A prosthetic foot joins its shin through the trade's standard pyramid, and this is the foot's half. The datum is the centre of its dome, which has a radius of 22 mm. The pyramid is 16 mm across its top, 30.6 mm above the datum, with faces at 14° that four M8 set screws press on. The foot's block has its flat top 7 mm above the datum, with an 18 mm bore 9.5 mm deep. An M8 bolt comes up its axis, and a 4 mm pin stands 4 mm proud, 14 mm ahead. Push-off bends the joint with about 110 Nm, and twist reaches 30 Nm. It must survive sweat and three million steps. Yearly need: 100.

The set screws bite on the pyramid's faces, so aluminium is out. I use 420 stainless, bought already tempered, so nothing distorts after machining. The round parts are turned from both ends and the four faces are milled.

The neck under the pyramid is the narrow place, so its root has a 3.2 mm radius. While the set screws are tight the receiver sits on the dome, which takes most of the bending. Slack screws would load the neck close to its limit, so they must be checked at service.

The base is 36.9 mm across. That gives the bolt an 18.4 mm lever, so 110 Nm asks about 6 kN of it. A 17.96 mm spigot centres the part. Its M8 thread is 12 mm deep, and the drill stops 3.8 mm short of the neck. A 4.1 mm hole fits over the pin, which stops the foot from turning.

The part in build123d (millimetres):

```python
"""Foot pyramid."""

from cmath import phase, rect
from math import asin, atan2, cos, hypot, pi, radians, sin, sqrt, tan
from build123d import *

EDGE = 0.5  # lead-in of bores and shafts
DOME_R, DOME_BASE = 22, 12
PYRAMID_W, PYRAMID_H, PYRAMID_SLOPE, PYRAMID_CORNERS, PYRAMID_ROOT = 16, 11, 14, 20, 3.2
DOME_RIM = sqrt(DOME_R**2 - DOME_BASE**2)
PYRAMID_FOOT = sqrt(DOME_R**2 - (PYRAMID_CORNERS / 2) ** 2)
PYRAMID_TOP = PYRAMID_FOOT + PYRAMID_H
ANKLE_Z = 60
ANKLE_BLOCK_TOP = 67
ADAPTER_SPIGOT_D = 18
ADAPTER_SPIGOT = 9
ADAPTER_BOLT = 8
ADAPTER_TAP = 12
DOWEL_D, DOWEL_LENGTH, DOWEL_OUT = 4, 8, 14


def outline(points, plane=Plane.XY):
    """A face through (x, y) corners; (x, y, r) is reached by an arc, which turns left if r is positive."""
    with BuildSketch(plane) as sketch:
        with BuildLine():
            for a, b in zip(points, points[1:] + points[:1]):
                if len(b) > 2:
                    RadiusArc(a[:2], b[:2], -b[2])
                elif hypot(b[0] - a[0], b[1] - a[1]) > 1e-6:
                    Line(a[:2], b[:2])
        make_face()
    return sketch.sketch.face()


def belt(*wheels):
    """Corners of a belt laid anticlockwise round circles (x, y, r); r = 0 is a sharp corner, a negative r a hollow one."""
    spans = []
    for (x0, y0, r0), (x1, y1, r1) in zip(wheels, wheels[1:] + wheels[:1]):
        way = atan2(y1 - y0, x1 - x0) - asin((r1 - r0) / hypot(x1 - x0, y1 - y0))
        spans.append((way, (x0 + r0 * sin(way), y0 - r0 * cos(way)), (x1 + r1 * sin(way), y1 - r1 * cos(way))))
    points = []
    for (x, y, r), (before, _, arrive), (after, leave, _) in zip(wheels, spans[-1:] + spans, spans):
        points.append(arrive)
        if r:
            turn = (after - before) % (2 * pi) - (2 * pi if r < 0 else 0)
            if abs(turn) > 3:
                points.append((x + r * sin(before + turn / 2), y - r * cos(before + turn / 2), r))
            points.append((*leave, r))
    return points


def rounded(*corners):
    """Corners of an anticlockwise polygon in which each (x, y, r) is filleted."""
    wheels = []
    for a, b, c in zip(corners[-1:] + corners, corners, corners[1:] + corners[:1]):
        here, r = complex(*b[:2]), b[2] if len(b) > 2 else 0
        arrive = here - complex(*a[:2])
        turn = phase((complex(*c[:2]) - here) / arrive)
        r = r if turn > 0 else -r
        centre = here + rect(r / cos(turn / 2), phase(arrive) + turn / 2 + pi / 2)
        wheels.append((centre.real, centre.imag, r))
    return belt(*wheels)


def facing(origin, way):
    return Location(Plane(origin, z_dir=way))


def bore(place, d, depth, point=False):
    """A hole along -z of the place, with a flat floor or a drill's point."""
    tip = d / 2 / tan(radians(59)) if point else 0
    revolve(place * outline([(0, 0), (0, -depth - tip), (d / 2, -depth), (d / 2, 0)], Plane.XZ), Axis(place), mode=Mode.SUBTRACT)


def tapped(place, d, pitch, depth):
    """A blind thread, drilled three pitches deeper."""
    bore(place, d, depth)
    bore(place, d - pitch, depth + 3 * pitch, point=True)


DOME = [(DOME_RIM, DOME_BASE), (PYRAMID_CORNERS / 2, PYRAMID_FOOT, DOME_R), (PYRAMID_CORNERS / 2, PYRAMID_TOP - EDGE), (PYRAMID_CORNERS / 2 - EDGE, PYRAMID_TOP), (0, PYRAMID_TOP)]
PYRAMID_FLANK = rounded((PYRAMID_W / 2, PYRAMID_TOP), (PYRAMID_W / 2 - PYRAMID_H * tan(radians(PYRAMID_SLOPE)), PYRAMID_FOOT, PYRAMID_ROOT),
                        (PYRAMID_CORNERS / 2 + 1, PYRAMID_FOOT), (PYRAMID_CORNERS / 2 + 1, PYRAMID_TOP))


def pyramid_faces():
    for angle in range(0, 360, 90):
        extrude(Rot(0, 0, angle) * outline(PYRAMID_FLANK, Plane.XZ), amount=PYRAMID_W, both=True, mode=Mode.SUBTRACT)


ADAPTER_BASE = ANKLE_BLOCK_TOP - ANKLE_Z
ADAPTER_END = ADAPTER_BASE - ADAPTER_SPIGOT
SPIGOT_R = ADAPTER_SPIGOT_D / 2 - 0.02
ADAPTER_FOOT = [(SPIGOT_R - EDGE, ADAPTER_END), (SPIGOT_R, ADAPTER_END + EDGE), (SPIGOT_R, ADAPTER_BASE), (DOME_RIM, ADAPTER_BASE)]

with BuildPart() as part:
    revolve(outline([(0, ADAPTER_END), *ADAPTER_FOOT, *DOME], Plane.XZ), Axis.Z)
    pyramid_faces()
    tapped(facing((0, 0, ADAPTER_END), (0, 0, -1)), ADAPTER_BOLT, 1.25, ADAPTER_TAP)
    bore(facing((0, -DOWEL_OUT, ADAPTER_BASE), (0, 0, -1)), DOWEL_D + 0.1, DOWEL_LENGTH / 2 + EDGE, point=True)

result = part.part
```
